The control console of a liquid handling cell holds a touch PC, a circuit board and their cables. Its rear is open to the cell, where a robot arm works with liquids. Design the cover that closes it and comes off for service from inside the cell.

Take x from the left face of the console's left post and z from the deck's top.

- Two posts, at x = 0 to 40 and 390 to 430, with flush rear faces. M4 threads at x = 20 and 410, z = 100 and 600.
- At the foot of each post, a welded lug 4 mm thick runs back along the deck. Its screw head ends at z = 10.
- A kerb 6 mm high runs along the deck, 33 mm behind the posts' rear faces, and keeps spills away from the console.
- A header tube has its underside at z = 687. Three cables, up to 6.3 mm thick, pass back into the cell close beneath it.

Expect splashes, UV light and wiping with ethanol, but no load. Yearly need: 40.

This is a splash cover with no load, so a flat sheet is enough: 1.5 mm DC01 steel, laser cut and powder coated. Steel also stands the UV light.

It measures 420 x 660 mm over all. Across the width it laps each post by 35 mm and stops 5 mm short of the posts' outer faces. The posts stiffen both long edges, so I fold none.

At the posts, the lower edge stands at z = 12. That clears the lugs by 8 mm and is above their screw heads. Carried straight across, it would leave a slot 350 mm long and 12 mm high between the posts. The kerb keeps spills out of such a slot, yet splashes can fly over the kerb and get in. So from x = 42 to 388 the edge comes down to z = 2, which leaves 2 mm above the deck and 2 mm beside each post. The sheet is lifted 5 mm to pass the kerb when it comes off. The upper edge is at z = 662, which leaves a gap of 25 mm under the header. The three cables pass there, so the sheet needs no holes or grommets for them and can be taken off without unplugging anything.

Four 5.2 mm holes for M4 screws take up the errors of the welded posts. Four screws are also quick to undo for service.

The model, in FreeCAD:

```python
"""Console back.

Drawn in the machine's coordinates: the brief's x = 0 and z = 0 lie at
x = 1565 and z = 900 here. The posts' rear faces are at y = 104, and y grows
towards the cell.
"""

import FreeCAD as App
import Part
from FreeCAD import Vector

W, H = 2050, 1630
T = 1.5  # sheet thickness
CORNER = 95
LOOSE_M4 = 5.2  # lets a cover be set on the welded frame
Z_DECK = 900
TUBE = 40
BEAM = 80
HALF = TUBE / 2
Z_ROOF = H - 2 * T
Z_RAIL = Z_ROOF - TUBE
OPENING = (CORNER, 1565)
POSTS = [OPENING[1] + HALF, W - CORNER + HALF]
Y_POST = 64
Y_CONSOLE = Y_POST + BEAM / 2

back = Part.makeBox(
    POSTS[1] - POSTS[0] + 30,
    T,
    Z_RAIL - 25 - (Z_DECK + 2),
    Vector(POSTS[0] - 15, Y_CONSOLE, Z_DECK + 2),
)
holes = [
    Part.makeCylinder(LOOSE_M4 / 2, T + 2, Vector(x, Y_CONSOLE - 1, z), Vector(0, 1, 0))
    for x in POSTS
    for z in (1000, 1500)
]

# The lower corners clear the posts' lugs and their screw heads
notches = [
    Part.makeBox(TUBE + 4, T + 2, 12, Vector(x - HALF - 2, Y_CONSOLE - 1, Z_DECK))
    for x in POSTS
]

result = back.cut(holes + notches)
Part.show(result)
```
